When the folded arm is released, a small spring plunger gives its beam the first push. Your part carries that plunger through the link.

Take the link's front skin as zero. The link is a bonded sandwich panel 36 mm thick, with a soft core. The beam's face lies 63 mm behind the front skin. The plunger is an M8 screw, 22 mm long, with its sprung pin at the rear and a 2.5 mm hexagon socket at the front. Its body must end 0.3 mm short of the beam. Someone has to adjust it with a key from the front after the arm is folded.

It pushes with 10 to 38 N along its axis. There is 27 mm of free space between panel and beam. Expect vacuum and large temperature changes. 20 a year.

The load is small; the job is to put an M8 thread close to the beam and leave a way in for the key. A turned sleeve of 6061 aluminium does that in one piece.

The body is 12 mm across, which leaves 2 mm of wall round the thread. It is 59.7 mm long from the front skin, so it passes through the panel and stands out 23.7 mm at the back. With the plunger screwed in to leave 3 mm showing, its body ends at 62.7 mm, as asked.

The thread is cut 21 mm deep from the rear, enough for the 19 mm of plunger inside. Ahead of it a 6.75 mm bore runs right through to the front, so a long 2.5 mm key reaches the socket with the arm folded.

A 17 mm flange, 1.2 mm thick, rests on the front skin. The sleeve is bonded into a potted hole in the panel, and the flange sets its depth while the adhesive cures.

CAD program (CadQuery, mm):

```python
"""Ring insert. Drawn from the link's front face; it carries the kick-off plunger."""

import cadquery as cq

ROOT = cq.Vector(0, -35, 499)
LINK = cq.Vector(0, ROOT.y, 121)
LINK_T = 36
LINK_FRONT = LINK.y - LINK_T / 2
RING_FLANGE = 17
RING_BODY = 12
BEAM_FRONT = 10

KICK_NOSE = BEAM_FRONT - 0.3
RING_L = KICK_NOSE - 3 - LINK_FRONT

r = RING_BODY / 2
result = (
    cq.Workplane("XZ")
    .polyline([
        (4, -1.2),
        (RING_FLANGE / 2 - 0.5, -1.2),
        (RING_FLANGE / 2, -0.7),
        (RING_FLANGE / 2, 0),
        (r, 0),
        (r, RING_L - 0.5),
        (r - 0.5, RING_L),
        (3.375, RING_L),
        (3.375, -0.6),
    ])
    .close()
    .revolve(360, (0, 0, 0), (0, 1, 0))
    .cut(cq.Workplane("XY", origin=(0, 0, RING_L)).circle(8 / 2).extrude(-21))
)
```
